A microplate sealer's 24 V supply, 129 x 97 x 30 mm and 0.34 kg, stands on edge behind the cabinet's rear panel, and this bracket holds it there. In mm right of the middle seen from behind, forward of the panel's inner face, and up from the bench, the supply's mounting face is at -45 and its body reaches -15 across and from 12.5 to 141.5 forward, with M3 threads 4 deep at 24.5 and 129.5 forward, 19.5 and 96.5 up; the panel has holes for M3.5 screws, put in from outside, at -33.5, 18.5 and 73 up; and an M4 stud at 175 forward, 40 up, gathers the machine's earth leads. Free room runs from -61.5 to -4.5 across and from 6 to 118 up, save for an inlet screw at -55, 45.5 up, that ends 6.5 forward, and 80 are needed a year.

The supply's mounting face is square to the panel, so one bend joins them. The bracket is an L, laser-cut from 2 mm 5052 aluminium, with a wall 192 x 100 mm and a flange 24 mm wide.

The load is small. The supply's 3.3 N acts 77 mm from the panel, and over screws 54.5 mm apart that pulls the upper one with 3.3 x 77 / 54.5 = 4.7 N.

Access matters more. Both panel screws lie behind the supply, with 12.5 - 2 = 10.5 mm between its end and the flange, where a loose nut would be awkward to hold. The flange therefore has 4.75 mm holes for pressed-in nuts.

The wall runs on past the supply to carry the earth stud, pressed into a 4 mm hole. The sheet is left bare, so the earth joint meets metal. Through 2 mm, M3 x 5 screws enter the supply by 3 mm and stop short of its 4 mm.

The model, in CadQuery:

```python
"""Supply bracket.

x runs from the supply's mounting face, y from the rear panel's outer face (its inner face is at PANEL_T), z up from the bench.
SUPPLY and SUPPLY_HOLES give x from the cabinet's middle.
"""

import cadquery as cq


def grid(us, vs):
    return [(u, v) for u in us for v in vs]


def pair(half, middle=0):
    return middle - half, middle + half


CLEAR = {2.5: 2.9, 3: 3.4, 3.5: 3.9, 4: 4.5, 5: 5.5, 6: 6.6}
PANEL_T = 3
SUPPLY_HOLES = grid([-33.5], (18.5, 73))
SHEET_T = 2
SUPPLY = (-45, 80, 58)
SUPPLY_FEET = grid(pair(52.5), pair(38.5))
EARTH = (178, 40)
CLINCH_D = 4.75


def drill(plane, origin, points, d, depth):
    """Holes into a face that looks along the plane's normal."""
    return cq.Workplane(plane, origin=origin).pushPoints(points).circle(d / 2).extrude(-depth)


bracket = (
    cq.Workplane("XY", origin=(0, 0, 8))
    .polyline([
        (-SHEET_T, 195),
        (-SHEET_T, PANEL_T),
        (22, PANEL_T),
        (22, PANEL_T + SHEET_T),
        (0, PANEL_T + SHEET_T),
        (0, 195),
    ])
    .close()
    .extrude(100)
    .edges("|Z")
    .edges(cq.selectors.NearestToPointSelector((0, PANEL_T + SHEET_T, 58)))
    .fillet(SHEET_T)
    .edges("|Z")
    .edges(cq.selectors.NearestToPointSelector((-SHEET_T, PANEL_T, 58)))
    .fillet(2 * SHEET_T)
)

supply_holes = [(x - SUPPLY[0], z) for x, z in SUPPLY_HOLES]
supply_feet = [(y + SUPPLY[1], z + SUPPLY[2]) for y, z in SUPPLY_FEET]

result = (
    bracket
    .cut(drill("XZ", (0, PANEL_T, 0), supply_holes, CLINCH_D, SHEET_T))
    .cut(drill("YZ", (0, 0, 0), supply_feet, CLEAR[3], SHEET_T))
    .cut(drill("YZ", (0, 0, 0), [EARTH], 4, SHEET_T))
)
```
